A shaft's journal lies in a V-shaped rest, built as an open steel box on a load cell. This part is the box's long rear wall.

From the wall's inner end and its foot:

- It stands on a base plate, and the box is 560 long.
- Three ribs carry the V and weld to the wall, with middles at 13, 166 and 320. Their outer tips are 150 high.
- The cell supports the base at 170. The journal's 49 kN comes down through the ribs, about a third each. An equal wall stands opposite.
- A tilt switch screws in from outside at 280, height 35. It has an M18 × 1 thread 25 long and a 24 mm head.
- Nothing may stand higher than the ribs' tips, where the journal rolls in.
- Quantity: two a year.

The wall works as a beam on edge: the outer ribs press down about 155 mm from the cell, and the two walls bring that load back to it. One rib gives 16.4 kN × 0.157 m = 2.6 kN m. Two walls of 12 × 150 mm have 90,000 mm³, so the stress is 29 MPa. That leaves reserve for a journal that lies to one end.

The height of 150 matches the ribs' tips and leaves the V's mouth free.

I laser-cut it from 12 mm S355 as a plain rectangle, 560 × 150. The only feature is the M18 × 1 thread for the tilt switch, drilled and tapped in a jig. Twelve turns in the plate hold the switch without a nut inside the box.

The model, in CadQuery:

```python
"""Head back. The wall's inner end is at x = 2130, and its foot at y = 0."""

import cadquery as cq

COL_X0 = 2130
COL_W = 560
COL_T = 12
COL_MID = COL_X0 + COL_W / 2
HEAD_H = 170
HEAD_BASE_T = 20
HEAD_WALL_H = HEAD_H - HEAD_BASE_T
TILT_AT = (COL_MID, 35)
PROX_D = 18

result = (
    cq.Workplane("XY")
    .moveTo(COL_MID, HEAD_WALL_H / 2)
    .rect(COL_W, HEAD_WALL_H)
    .moveTo(*TILT_AT)
    .circle(PROX_D / 2)
    .extrude(COL_T)
)
```
